We need the large gear of a robot's waist drive. It takes the motor's torque from a pinion and turns the hollow input of the reducer, with the cables running up through the middle.

Take the input's flange face as z = 0. The flange is 176 mm across, has six M8 threads on a 152 circle, and carries a 120 mm spigot that runs on upward through the gear. A ball bearing, 120 by 150 by 16, sits on the same spigot with its lower face at z = 29; only its inner ring, up to 129 mm across, may be touched.

The pinion has 24 teeth of module 3, stands 171 mm off centre and has teeth from z = -1 to 25. The housing leaves a radius of 146 mm.

Peak torque at the pinion is 80 N m, and the gear turns at up to 810 rpm in fluid grease. Backlash here shows at the tool. Yearly need: 2,000.

With a 24-tooth pinion of module 3 at 171 mm, the gear has 90 teeth. Its tip radius is 138 mm, 8 mm clear of the housing.

The pinion's peak torque puts 80 / 0.036 = 2.2 kN on a tooth. A face 24 mm wide keeps bending near 2,200 / (24 × 3 × 0.44) = 70 MPa, and it lies within the pinion's 26 mm with 1 mm over at each end.

I turn the blank from a ring of 16MnCr5, hob it and case-harden it, so that the flanks last while the core stays tough. Bore and flanks are ground last, because hardening moves them and the error would show at the tool.

The 120 mm bore centres the gear on the spigot. Six M8 screws clamp it through 12 mm of metal, with their heads sunk below the top face. A low hub, 128 mm across, rises to z = 29 and meets the bearing's inner ring only.

CAD program (build123d, mm):

```python
"""Centre gear."""

import math
from collections import namedtuple
from build123d import *

Bolts = namedtuple("Bolts", "size length grip places")  # places lie on the joint face, +z toward the head
Bearing = namedtuple("Bearing", "name bore outside width grams")
HERE = Location()


def up(z):
    return Pos(0, 0, z)


def turn(angle):
    return Rot(0, 0, angle)


def polar(r, angle):
    return r * math.cos(math.radians(angle)), r * math.sin(math.radians(angle))


def ring(d, count, first=0):
    return [polar(d / 2, first + 360 * k / count) for k in range(count)]


def box(x0, x1, y0, y1, r=0):
    return [(x0, y0, r), (x1, y0, r), (x1, y1, r), (x0, y1, r)]


def bolts(size, length, grip, face, points):
    return Bolts(size, length, grip, [face * Pos(x, y) for x, y in points])


LEAD = 0.5
CLEARANCE = {3: 3.4, 4: 4.5, 5: 5.5, 6: 6.6, 8: 9, 10: 11, 12: 13.5, 16: 17.5, 20: 24}
HEAD = {3: 5.5, 4: 7, 5: 8.5, 6: 10, 8: 13, 10: 16, 12: 18, 16: 24, 20: 30}  # ISO 4762
B6824 = Bearing("deep groove ball bearing 6824 C3, 120x150x16", 120, 150, 16, 540)
WAIST_MODULE = 3
CENTRE_TEETH = 90
CENTRE_WIDE = 24
CENTRE_HUB = 29
CENTRE_BOLTS = bolts(8, 20, 12, HERE, ring(152, 6))


def outline(corners):
    """A face through corners (x, y) or (x, y, radius)."""
    points, ends = [Vector(c[0], c[1]) for c in corners], []
    for k, corner in enumerate(corners):
        p, r = points[k], corner[2] if len(corner) > 2 else 0
        a, b = (points[k - 1] - p).normalized(), (points[(k + 1) % len(points)] - p).normalized()
        half = math.radians(a.get_angle(b)) / 2
        ends.append((p + a * (r / math.tan(half)), p + (a + b).normalized() * (r / math.sin(half) - r), p + b * (r / math.tan(half))) if r else (p,))
    rim = []
    for end, following in zip(ends, ends[1:] + ends[:1]):
        rim += [Edge.make_three_point_arc(*end)] if len(end) > 1 else []
        rim.append(Edge.make_line(end[-1], following[0]))
    return Face(Wire(rim))


def turned(profile, place=HERE, mode=Mode.ADD):
    """Revolves corners (radius, z) about the place's z axis."""
    revolve(place * (Plane.XZ * outline(profile)), place.z_axis, mode=mode)


def sink(profile, places):
    """Cuts one turned shape at each place."""
    tool = Solid.revolve(Plane.XZ * outline(profile), 360, Axis.Z)
    add([place * tool for place in places], mode=Mode.SUBTRACT)


def clear(pattern, sunk=0):
    """Clearance holes through the grip, with counterbores so deep."""
    r, head, grip = CLEARANCE[pattern.size] / 2, HEAD[pattern.size] / 2 + 1, pattern.grip
    sink([(0, 0), (r, 0), (r, grip), (head, grip), (head, grip + sunk), (0, grip + sunk)] if sunk else box(0, r, 0, grip), pattern.places)


BACKLASH = 0.15


def tip_radius(module, count):
    return module * (count + 2) / 2


def base_radius(module, count):
    return module * count / 2 * math.cos(math.radians(20))


def flank(module, count, r):
    """The angle by which an involute of 20 degrees has turned from the pitch circle to the radius r."""
    pressure = [math.acos(min(1, base_radius(module, count) / radius)) for radius in (r, module * count / 2)]
    return math.degrees(math.tan(pressure[0]) - pressure[0] - math.tan(pressure[1]) + pressure[1])


def cut_teeth(module, count, z0, z1):
    """Involute gaps; a tooth stands on the x axis."""
    pitch = module * count / 2
    root, tip = pitch - 1.25 * module, pitch + module + 0.2
    start = max(base_radius(module, count), root)
    half = lambda r: math.degrees((math.pi * module / 2 + BACKLASH) / (2 * pitch)) + flank(module, count, r)
    flanks = [Edge.make_three_point_arc(*(polar(r, side * half(r)) for r in (start, pitch, tip))) for side in (1, -1)]
    floor = [polar(r, side * half(start)) for r, side in ((start, 1), (root, 1), (root, -1), (start, -1))]
    lines = [(a, b) for a, b in zip(floor, floor[1:]) if a != b] + [(polar(tip, side * half(tip)), (tip + 1, 0)) for side in (1, -1)]
    gap = Face(Wire(flanks + [Edge.make_line(a, b) for a, b in lines]))
    extrude([up(z0) * turn(360 * (k + 0.5) / count) * gap for k in range(count)], z1 - z0, (0, 0, 1), mode=Mode.SUBTRACT)


def wheel_profile(bore_d, tip, wide, hub=0, hub_high=0):
    """A gear's blank, with lead-ins at its bore."""
    r, top = bore_d / 2, wide + hub_high
    shoulder = [(hub / 2, wide), (hub / 2, top)] if hub else []
    return [(r, LEAD), (r + LEAD, 0), (tip, 0), (tip, wide), *shoulder, (r + LEAD, top), (r, top - LEAD)]


CENTRE_PROFILE = wheel_profile(B6824.bore, tip_radius(WAIST_MODULE, CENTRE_TEETH), CENTRE_WIDE, 128, CENTRE_HUB - CENTRE_WIDE)

with BuildPart() as part:
    turned(CENTRE_PROFILE)
    cut_teeth(WAIST_MODULE, CENTRE_TEETH, 0, CENTRE_WIDE)
    clear(CENTRE_BOLTS, sunk=CENTRE_WIDE - CENTRE_BOLTS.grip)

result = part.part
```
